A robot's elbow fitting, 120 mm across, has to run smoothly into a forearm tube of 96 mm, and this part makes the transition and carries the load across. Taking the fitting's mouth as z = 0, its socket is 108 mm in bore and 18 mm deep, with a 3 mm wide slot, open at the mouth, for a dowel at z = −4 and 20 clearance holes for M6 screws at −9; the tube comes from the other side with 89.94 mm across from −17 to 1, 93.8 mm from there to 34 and 96 mm beyond, and has a matching 3 mm slot at the same angle, and 20 holes of 7 mm at −9 that clear the tips of the 12 mm long screws. The hardest stop bends the joint by about 480 N m, the outside is in view, and 500 a year are needed.

Everything here is round, so the collar is turned from a short ring of 6061-T6 tube and brushed.

Its spigot is 107.94 mm across and 17 mm long. The wall is 9 mm, which gives the M6 screws 1.5 diameters of thread. Twenty of them grip with about 32 kN by friction, against 2 × 480 / 0.054 = 18 kN.

The 90 mm bore in the spigot centres the tube dry. The 94 mm bore behind it leaves 0.1 mm for epoxy over 33 mm of length, where 480 N m makes about 2 MPa of shear. One dowel through the wall stands out on both sides, so it clocks fitting and tube together.

Outside, the flare falls from 120 to 96 mm between about z = 3 and 33.5, with radii of 12 and 30 mm. It ends 1 mm thick and flush with the tube.

The part in FreeCAD (millimetres):

```python
"""Forearm collar."""

import math

import FreeCAD as App
import Part
from FreeCAD import Vector

LEAD = 0.5  # lead-in chamfer
PLAY = 0.06  # of the spigot in its socket, off the spigot's diameter


class Coupling:
    """A spigot in a socket, clocked by a dowel, with a ring of radial screws on sunk flat seats under a band; z = 0 is the band's edge."""

    def __init__(self, r, bore, inner, depth, screw, length, count, screw_at, pin, pin_length):
        self.r = r  # outside
        self.bore = bore  # radius of the socket
        self.inner = inner  # radius inside the spigot
        self.depth = depth  # of the spigot's end
        self.screw = screw
        self.length = length
        self.count = count
        self.screw_at = screw_at  # 1.5 diameters or more from the socket's mouth
        self.pin = pin
        self.fit = bore - PLAY / 2  # radius of the spigot
        self.pin_at = pin + 1
        self.pin_sunk = pin_length - pin


FOREARM_END = Coupling(r=60, bore=54, inner=45, depth=17, screw=6, length=12, count=20, screw_at=9, pin=3, pin_length=14)  # 18 of 32 kN
WRIST_END = Coupling(r=48, bore=44, inner=37, depth=15, screw=3, length=8, count=32, screw_at=9, pin=3, pin_length=8)  # 8 of 13 kN
FOREARM_FLARE = (7, 24, 12, 30)
FOREARM_COLLAR = 34
COLLAR_STEP = 1


def radial(r, angle, z):
    """A place on a cylinder, its z pointing outward."""
    turn = App.Rotation(Vector(0, 0, 1), angle)
    return App.Placement(turn.multVec(Vector(r, 0, z)), turn * App.Rotation(Vector(0, 1, 0), 90))


def half_section(*points):
    """The face of a turned shape through (r, z) points; a third number chamfers that corner, or rounds it if negative."""
    corners = [Vector(p[0], 0, p[1]) for p in points]
    edges = []
    starts, ends = [], []  # where the outline enters and leaves each corner
    for i, p in enumerate(points):
        corner = corners[i]
        if len(p) == 2:
            starts.append(corner)
            ends.append(corner)
            edges.append(None)
            continue
        size = p[2]
        back = (corners[i - 1] - corner).normalize()
        ahead = (corners[(i + 1) % len(corners)] - corner).normalize()
        half = back.getAngle(ahead) / 2
        setback = size if size > 0 else -size / math.tan(half)
        a, b = corner + back * setback, corner + ahead * setback
        if size > 0:
            edges.append(Part.LineSegment(a, b).toShape())
        else:
            middle = corner + (back + ahead).normalize() * (-size / math.sin(half) + size)
            edges.append(Part.Arc(a, middle, b).toShape())
        starts.append(a)
        ends.append(b)

    outline = []
    for i, edge in enumerate(edges):
        if edge:
            outline.append(edge)
        outline.append(Part.LineSegment(ends[i], starts[(i + 1) % len(starts)]).toShape())
    return Part.Face(Part.Wire(outline))


def drilled(d, depth, place):
    hole = Part.makeCylinder(d / 2, depth, Vector(0, 0, -depth))
    return hole.transformed(place.toMatrix())


def coupling_screws(c, r):
    return [radial(r, (k + 0.5) * 360 / c.count, -c.screw_at) for k in range(c.count)]


def coupling_pin(c):
    return radial(c.bore, 0, -c.pin_at)


def drill_spigot(c, body):
    holes = [drilled(c.screw, c.length, place) for place in coupling_screws(c, c.bore)]
    holes.append(drilled(c.pin, c.pin_sunk, coupling_pin(c)))
    return body.cut(holes)


wide = FOREARM_END
slim = WRIST_END
length = FOREARM_COLLAR
flare = FOREARM_FLARE

(start, end, convex, concave), bore = flare, slim.r - COLLAR_STEP
section = half_section((wide.inner, -wide.depth), (wide.fit, -wide.depth, 1), (wide.fit, 0), (wide.r, 0), (wide.r, start, -convex), (slim.r, end, -concave), (slim.r, length), (bore, length, 0.3),
                       (bore, 0, -0.5), (wide.inner, 0, LEAD))
collar = section.revolve(Vector(0, 0, 0), Vector(0, 0, 1), 360)
collar = drill_spigot(wide, collar)

result = collar
Part.show(result)
```
